- Side wall of a scraper conveyor's low front trough. The two walls are also its frame, outer faces 780 mm apart.
- Places are from the inner end / down from the rim.
- Trough underside: 235 mm down. A rolled end cap joins floor and end with a 97.5 mm outside radius.
- Joint flange to the next section: at 2,418 mm.
- Lifting boss on the outside, bore 22 mm: 42 / 46 mm.
- M12 bolt holding the tail shaft's plate inside: 146 / 137.5 mm.
- Roller-lever pivots on the outside: 190 / 160 and 958 / 202 mm.
- Chain rails on the inside, running faces 93 and 180 mm down.
- Lifting: up to 6.0 kN upward at one boss (half of 1,230 kg empty).
- Coolant with abrasive fines stands inside, at worst 70 mm below the rim.
- 120 a year.

The wall has to hold coolant, carry the rails and levers, and take the lifting pull. One flat plate does all three. It is 5 mm S235, laser-cut and painted with the trough. At 120 a year a flat pattern needs no tooling.

The plate is 2,418 x 235 mm, the full depth of the trough, because there is no separate frame behind it. Its lower inner corner has the end cap's 97.5 mm radius, so the seam follows one edge.

The 22 mm lifting hole ends 57 mm below the rim, 13 mm above the highest coolant, and needs no seal. Above it 35 mm of plate remain. A 6.0 kN pull shears that at 6,000 / (2 x 35 x 5) = 17 MPa, even without the boss's help. The tail plate's bolt has a 13 mm clearance hole; it lies below the coolant level, so the bolt needs a seal under its head. Two 7 mm holes lie 20 mm below the rim.

The part in CadQuery (millimetres):

```python
"""Front wall."""

import cadquery as cq

DEPTH = 235
WALL_T = 5
JOINT_Y = 2420
JOINT_GAP = 4
FRONT_L = JOINT_Y - JOINT_GAP / 2
AXIS_DEPTH = 137.5
TAIL_R = DEPTH - AXIS_DEPTH
RIM_HOLE_YS = (106, 640)
RIM_HOLE_Z = -20
RIM_HOLE_D = 7
TAIL_BOLT = (146, -AXIS_DEPTH)
LIFT_HOLE, LIFT_D = (42, -46), 22
BOLT_HOLE = 13

wall = (
    cq.Workplane("YZ")
    .workplane(offset=-WALL_T / 2)
    .polyline([(0, 0), (0, -DEPTH), (FRONT_L, -DEPTH), (FRONT_L, 0)])
    .close()
    .pushPoints([LIFT_HOLE])
    .circle(LIFT_D / 2)
    .pushPoints([TAIL_BOLT])
    .circle(BOLT_HOLE / 2)
    .pushPoints([(y, RIM_HOLE_Z) for y in RIM_HOLE_YS])
    .circle(RIM_HOLE_D / 2)
    .extrude(WALL_T)
    .edges("|X")
    .edges("<Y and <Z")
    .fillet(TAIL_R)
)

result = wall
```
